- End stop for a printer's head, one at each end of its sideways travel. It is touched only if the head overruns.
- It sits on the inner side of an upright aluminium bracket and is struck by the end of a steel guide block.
- Datum: the bracket's face; the guide rail's centreline; the front face of the beam behind.
- The bracket's face is 12 mm deep, measured forward from the beam.
- The block has to stop 6 mm from the bracket.
- The block's end spans 21.5 mm above and below the rail's centreline, and begins 4.6 mm in front of the beam.
- The rail, 20 mm high, runs to 2 mm from the bracket, so the centre is taken.
- Head: allow 20 kg at 200 mm/s, with a drive push of up to 250 N.
- 240 a year.

The stop must fill 6 mm between bracket and guide block, so I cut it from 6 mm polyurethane sheet and glue it on. No mould is needed for a plain block.

The rail runs through the middle of this space, so the buffer sits below it. Between the rail's edge and the block's edge there are 11.5 mm, and the bracket is 12 mm deep. A square of 10 x 10 mm fits both, with 1 mm to the rail. Its corners are rounded by 1 mm.

The block's end begins 4.6 mm from the beam, so it meets 7.4 x 10 = 74 mm² of the buffer. The drive's full push then gives 250 / 74 = 3.4 MPa. The head brings 0.5 x 20 x 0.2² = 0.4 J, which the rubber takes up instead of the guide block's end seal striking metal.

The model, in CadQuery:

```python
"""X buffer. Its glued face is z = 0, and its middle lies 16 mm below the rail's centreline and 7 mm in front of the beam."""

import cadquery as cq

TRAVEL_X = 1200
OVERRUN_X = 2
REACH_X = TRAVEL_X / 2 + OVERRUN_X
BLOCK = {15: dict(w=47, top=24, length=62, clear=4.3, holes=(38, 30), screw=5),  # flange block 15
         20: dict(w=44, top=30, length=78, clear=4.6, holes=(32, 36), screw=5)}  # square block 20
X_BLOCK_X = 40
CHEEK_X = 716
CHEEK_W = 58
X_BUFFER_T = CHEEK_X - CHEEK_W / 2 - REACH_X - X_BLOCK_X - BLOCK[20]["length"] / 2

result = (
    cq.Workplane("XY")
    .box(10, 10, X_BUFFER_T, centered=(True, True, False))
    .edges("|Z")
    .fillet(1)
)
```
